- Closes the inner end of a drone's detachable outer wing and holds the skins in shape there.
- Datum: front spar axis, 6 mm above the chord line; x aft.
- Skins: their inside is a NACA 2416 section of 356 chord, leading edge at x -100. They are bonded to each other at the trailing edge.
- A fixed collar of 40 mm diameter on the front spar reaches 6 mm into the wing when the wing is on. It must not touch.
- A tube of 13.9 mm at x 170, at the spar's height, locates the wing against twist. It is bonded here and passes about 20 N up or down.
- Spanwise strips under the skins begin 6 mm outboard of the wing's end face.
- Wings come off for transport. 80 a year, two in each drone.

The rib's main work is to hold a thin skin to its section, so I cut it by laser from plywood, which takes glue on its edges. Its 6 mm thickness fills the space up to the spanwise strips, so it needs no notches for them, and gives the skins a good land.

The outline lies 0.1 mm inside the skins for the bond line. It stops at x 248, 8 mm short of the trailing edge, where the skins meet each other and a wooden point would only break.

Round the front spar the hole is 40.6 mm, so the wing slides over the collar with 0.3 mm to spare all round, and about 8 mm of wood remains above and below. The rear hole is 14.1 mm, a glue fit on the tube. There 20 N on 14 x 6 mm of wood is 0.24 MPa.

The model, in build123d:

```python
"""Root rib, drawn in side view: x aft, y up. The origin is on the chord line, 6 mm under the front spar's axis."""

import math
from build123d import *

FACE = {1: "upper", -1: "lower"}
GLUE = 0.1  # bond line
FLAP_X = 170
HUB_Y = 415
RISE = 6  # the spars lie this far above the chord
CAMBER = 0.02  # NACA 24xx
NOSE, CHORD, THICK = -100, 356, 0.16
SECTION_HALF, SECTION_GAP = 260, 3
SECTION_OUT = HUB_Y + SECTION_HALF
ROOT_Y = SECTION_OUT + SECTION_GAP
TIP_Y = 1640
OUTER = ((ROOT_Y, NOSE, CHORD, THICK), (TIP_Y, -20, 220, 0.15), CAMBER)
WING_PIN = (14, 1)
PLUG_PLAY = 0.1  # wing tube and pin are ground this far under the honed and reamed ends of the spars
NOSE_STRIP, STRINGER = 4, 4  # depth of the spruce behind each leading edge's seam; square spruce under the wing skins
STRINGERS = {1: (0.3, 0.48, 0.67), -1: (0.2, 0.38, 0.67)}  # under the upper and the lower skin, as parts of the chord
RIB_T = 6
COLLAR_D = 40
AILERON = (55, 17.6)
UP = (0, 0, 1)
AFT = (1, 0, 0)


def toward(point, axis, x=None):
    """A place at point whose z runs along axis."""
    return Location(Plane(point, x_dir=x, z_dir=axis))


def spot(place, *point):
    return (place * Pos(*point)).position


def way(place, *direction):
    return spot(place, *direction) - place.position


def spline(points):
    return Edge.make_spline(list(points), parameters=list(range(len(points))))


def loop(*runs):
    """A closed outline through runs of points: each run is a smooth curve or a single corner, and lines close the gaps."""
    edges = []
    for run, following in zip(runs, [*runs[1:], runs[0]]):
        if len(run) > 1:
            edges.append(spline(run))
        if (Vector(run[-1]) - Vector(following[0])).length > 1e-4:
            edges.append(Edge.make_line(run[-1], following[0]))
    return Wire(edges)


def surface(station, camber, face, out=0.0, start=None, end=None):
    """Points (x, z) on the upper (face = 1) or lower side of a NACA four-digit section, out beyond it, from x = start to end."""
    _, nose, chord, thick = station[:4]

    def point(f):
        half = 5 * thick * (0.2969 * f**0.5 - 0.126 * f - 0.3516 * f**2 + 0.2843 * f**3 - 0.1036 * f**4)
        return Vector(nose + f * chord, chord * (camber * (1 - ((f - 0.4) / (0.4 if f < 0.4 else 0.6)) ** 2) + face * half))

    first, last = (0 if start is None else (start - nose) / chord), (1 if end is None else (end - nose) / chord)
    points = []
    for k in range(13):
        f = first + (last - first) * (k / 12) ** (2 if start is None else 1)
        run = (point(f + 1e-5) - point(f - 1e-5)).normalized() if f else Vector(0, face)
        shift = Vector(0, 1 / run.X) if f and k in (0, 12) else Vector(-run.Y, run.X)
        points.append(point(f) + shift * face * out)
    return points


def at_station(y, points, rise=0):
    return [Vector(p.X, y, p.Y + rise) for p in points]


def station_at(panel, y):
    root, tip, _ = panel
    f = (y - root[0]) / (tip[0] - root[0])
    _, nose, chord, depth = (a + (b - a) * f for a, b in zip((*root[:3], root[2] * root[3]), (*tip[:3], tip[2] * tip[3])))
    return y, nose, chord, depth / chord


def rib_outline(panel, y, ends=(None, None), starts=(None, None)):
    """The room inside the skins at y, in side view; ends and starts give the x of the upper and the lower corner."""
    upper, lower = (surface(station_at(panel, y), panel[2], face, -GLUE, a, b) for face, a, b in zip((1, -1), starts, ends))
    return Face(loop(lower, upper[::-1]))


def hinge_x(y):
    _, nose, chord, _ = station_at(OUTER, y)
    return nose + chord - AILERON[0]


def along_span(s, inner, outer, flat=AFT):
    """For a strip drawn in side view, whose middle lies between two points of a right panel."""
    a, b = (Vector(p.X, s * p.Y, p.Z) for p in (inner, outer))
    axis = (a - b) * s
    return toward((a + b) / 2, axis, axis.cross(Vector(flat)).cross(axis))


def stringer_places(s):
    """In the wing's axes; the upper ones first."""
    def across_middle(y, face, f):
        station = station_at(OUTER, y)
        x = station[1] + f * station[2]
        return at_station(y, surface(station, CAMBER, face, -GLUE - STRINGER / 2, x - 1, x + 1)[6:8])

    ends = [[across_middle(y, face, f) for y in WING_STRIP_Y] for face in FACE for f in STRINGERS[face]]
    return [along_span(s, inner[0], outer[0], inner[1] - inner[0]) for inner, outer in ends]


def stringer_notches(y, axes=Pos()):
    """In side view, for a rib whose middle lies at y of these axes."""
    lines = [(place.position, way(place, *UP)) for place in (axes.inverse() * p for p in stringer_places(1))]
    middles = [at + run * (y - at.Y) / run.Y for at, run in lines]
    return [Pos(p.X, p.Z + math.copysign(0.65, p.Z)) * Face.make_rect(STRINGER + 1.2, STRINGER + 2) for p in middles]


WING_STRIP_Y = (ROOT_Y + RIB_T, TIP_Y - RIB_T)


def nose_notch(panel, y):
    """What a rib leaves out for the nose strip."""
    return Pos(station_at(panel, y)[1], 0) * Face.make_rect(2 * (NOSE_STRIP + GLUE), 40)


WING_PIN_HOLE = (FLAP_X, RISE, WING_PIN[0] - PLUG_PLAY)
panel = OUTER
y = ROOT_Y
thickness = RIB_T
end = hinge_x(ROOT_Y) + 47
tubes = [(0, RISE, COLLAR_D + 0.4), WING_PIN_HOLE]
windows = ()
notched = False

with BuildPart() as rib:
    with BuildSketch():
        add(rib_outline(panel, y + thickness, (end, end)))
        if notched:
            add([nose_notch(panel, y + thickness), *(stringer_notches(y + thickness / 2) if panel is OUTER else ())], mode=Mode.SUBTRACT)
        for x, z, d in tubes:
            with Locations((x, z)):
                Circle(d / 2 + GLUE, mode=Mode.SUBTRACT)
        for x0, x1 in windows:
            upper, lower = (surface(station_at(panel, y), panel[2], face, -STRINGER - 5.5, x0, x1) for face in FACE)
            opening = Face(loop(lower, upper[::-1]))
            add(opening.fillet_2d(3, opening.vertices()), mode=Mode.SUBTRACT)
    extrude(amount=thickness)

result = rib.part
```
